- Job: end stop for a robot's swinging arm. It must hold the drive's peak torque undamaged, and in a runaway absorb 66 J and spare the castings. It may be replaced after that.
- Seat: a 16 mm hole, 28 mm deep, in an aluminium casting; its mouth is z = 0. Through its floor goes a 6.5 mm hole, 4.5 mm off the axis, by which a bent blade is driven out. The seat's axis is 67 mm from the arm's axis.
- Striker: a tempered steel pin, 10 mm across, 66 mm from the arm's axis. It reaches from the arm's underside at z = 34.5 down to z = 25.
- The arm must swing freely until the pin's centre is 10° short of the blade's.
- In a runaway the arm must stop before the pin's centre is 5.5° past the blade's place: there it meets a cable conduit.
- Peak torque 98 N m, so 1.5 kN on the blade.
- Indoors, dust and splashes.
- 2,400 a year.

The part must be strong at 1.5 kN and yield gently above it, so it is soft S235 bar, not a hardened pin. The shank is turned and ground 0.03 mm over its 16 mm hole for a press fit.

Above the seat, two milled flats leave 9 mm in the direction of the blow. Contact then comes at (4.5 + 5) / 66, about 8° before centre, inside the 10° allowed. The flats run into the shank with a 2 mm radius.

The weakest section is 4 mm up, with a section modulus of about 195 mm³. The pin bears near z = 30: 1,500 × 26 / 195 = 200 MPa. At the very top edge it is 227 MPa, about the 225 that S235 guarantees in bar over 16 mm. Above that the blade bends. How far it goes for 66 J must be tested: from contact to the conduit the pin has 8.3 + 5.5 = 13.8°, about 16 mm.

At 33.5 mm high it overlaps the pin by 8.5 mm and clears the arm by 1 mm.

The model, in build123d:

```python
"""J1 stop blade. The flats face the arm's pin. It yields just above their rounded root, before the pin or a casting does."""

import math
from build123d import *

LEAD_IN = 0.5
STOP_PRESS = 0.03
BLADE_D = 16
BLADE_T = 9
BLADE_ROOT = 2
BLADE_SUNK = 28
BLADE_H = 33.5
CUT = Mode.SUBTRACT


def outline(points, plane=Plane.XY):
    """A closed outline; a third number rounds that corner."""
    with BuildSketch(plane) as sketch:
        Polygon(*[p[:2] for p in points], align=None)
        for x, y, radius in (p for p in points if len(p) > 2):
            fillet(sketch.vertices().sort_by_distance((x, y, 0))[0], radius)
    return sketch.sketch


def chamfered(points):
    """The points of a turned contour; a third number chamfers that corner."""
    out = []
    for k, p in enumerate(points):
        if len(p) == 2:
            out.append(p)
            continue
        for q in (points[k - 1], points[(k + 1) % len(points)]):
            share = p[2] / math.dist(p[:2], q[:2])
            out.append((p[0] + (q[0] - p[0]) * share, p[1] + (q[1] - p[1]) * share))
    return out


def section(points):
    """Half the section of a round piece, as (r, z)."""
    return outline(chamfered(points), Plane.XZ)


def turned(outside, bore):
    """Revolves a ring from its outside and its bore, both listed upward."""
    revolve(section(outside + bore[::-1]))


def solid_contour(outside):
    return outside, [(0, outside[0][1]), (0, outside[-1][1])]


def stop_blade_contour():
    """z = 0 is the mouth of the hole in the casting; the shank is pressed home to the hole's floor."""
    r = (BLADE_D + STOP_PRESS) / 2
    return solid_contour([(r, -BLADE_SUNK, 1), (r, BLADE_H, LEAD_IN)])


with BuildPart() as blade:
    turned(*stop_blade_contour())
    for side in (1, -1):
        flat, far = side * BLADE_T / 2, side * BLADE_D
        extrude(outline([(flat, BLADE_ROOT, BLADE_ROOT), (far, BLADE_ROOT), (far, BLADE_H), (flat, BLADE_H)], Plane.XZ), BLADE_D, both=True, mode=CUT)

result = blade.part
```
